- The face of a tilting box, to which the user screws an antenna. Antenna and receiver weigh 0.5 kg; a gust or a tug adds 10 N.
- Datum: the centre of the face.
- Small antennas: one 1/4 in screw at the centre.
- Panel antennas: one 1/4 in screw 35 mm above the centre and two M4 screws 22.25 mm below it, 58 mm apart. They may also go on upside down.
- Side walls: 3 mm thick, outer faces 89 mm apart, with notches 12.9 mm long centred 32 mm above and below the centre.
- Two cross spacers, 25.4 mm wide and 3 mm thick, meet the face 19 mm above and below the centre, each with a 6.4 mm tab.
- A servo lies 2.6 mm behind one upper M4 position.
- Room: 60 mm above and below the centre.
- 400 a year, outdoors in the dry.

Both antenna types, and either way up for the panel, come down to one symmetrical pattern: three 6.4 mm holes 35 mm apart on the centre line, and four 4.8 mm holes on 58 × 44.5 mm. The M4 hole over the servo has 2.6 mm behind it, enough for a thin nut and a screw that ends flush.

The face is 3 mm plywood, laser cut, 102 mm long. That puts 12.8 mm of wood beyond the outer large holes. The body is 83 mm wide and four fingers, 12.7 mm long, reach out to 89 mm through the walls' notches.

The spacers hold the face every 38 mm. A 10 N pull on the centre screw bends a strip 25.4 mm wide, less the hole, with 10 × 38 / 4 = 95 N mm, or about 3 MPa. Slots for the spacers' tabs have 0.2 mm of play for glue.

The part in OpenSCAD (millimetres):

```openscad
// Pod front.

$fn = 96;

T = 3;
PLAY = 0.2;  // of a tab in its slot
SLOT = T + PLAY;
TAB = 12.7;
SHORT_TAB = 6.4;
HOLE = 6.4;
POD_L = 102;
POD_W = 89;
FINGER_U = 32;
POD_SPACER_U = 19;
ANTENNA_PITCH = 35;
ANTENNA_GRID = [58, 44.5];
ANTENNA_HOLE = 4.8;

module pod_plate_profile() {
    difference() {
        union() {
            square([POD_W - 2 * T, POD_L], center = true);
            for (y = [-FINGER_U, FINGER_U])
                translate([0, y]) square([POD_W, TAB], center = true);
        }
        for (y = [-POD_SPACER_U, POD_SPACER_U])
            translate([0, y]) square([SHORT_TAB + PLAY, SLOT], center = true);
    }
}

// the antenna's screws
module antenna_holes() {
    for (i = [-1:1])
        translate([0, i * ANTENNA_PITCH]) circle(d = HOLE);
    for (x = [-1, 1], y = [-1, 1])
        translate([x * ANTENNA_GRID[0] / 2, y * ANTENNA_GRID[1] / 2])
            circle(d = ANTENNA_HOLE);
}

module front() {
    linear_extrude(height = T)
        difference() {
            pod_plate_profile();
            antenna_holes();
        }
}

front();
```
